- Beds an electronic box on a drone's lower plate and softens the vibration that reaches it. One pad goes under the flight controller, one under the video radio.
- Flight controller: 39 × 54 mm underneath, 17 mm high, 42 g, with gyroscopes inside.
- Video radio: 32 × 62 mm underneath, 14 mm high, 55 g.
- Both stand on a flat laminate plate, with 34 mm of height up to the next plate. Most plugs enter at the boxes' long sides.
- Landings reach 3 g. Boxes must peel off for service.
- 1,000 a year, one part number for both places.

Both boxes are light: 55 g at 3 g is only 1.6 N, so adhesive faces hold them and no screws are needed to bridge the foam. The area that the two undersides share is 32 × 54 mm. A pad of 30 × 50 mm fits under either box with at least 1 mm to spare at each edge, so no foam sticks out to catch dust or get in the way of a plug.

I take 2 mm of foam. It separates the gyroscopes from the plate, yet leaves 15 mm above the taller box for its leads. Corners of 3 mm radius are less likely to lift than sharp ones. The pad is a plain outline cut from sheet. How much vibration it takes out is to be tested in flight.

CAD program (CadQuery, mm):

```python
"""Controller pad."""

import cadquery as cq

PAD_T = 2

result = (
    cq.Workplane("XY")
    .rect(30, 50)
    .extrude(PAD_T)
    .edges("|Z")
    .fillet(3)
)
```
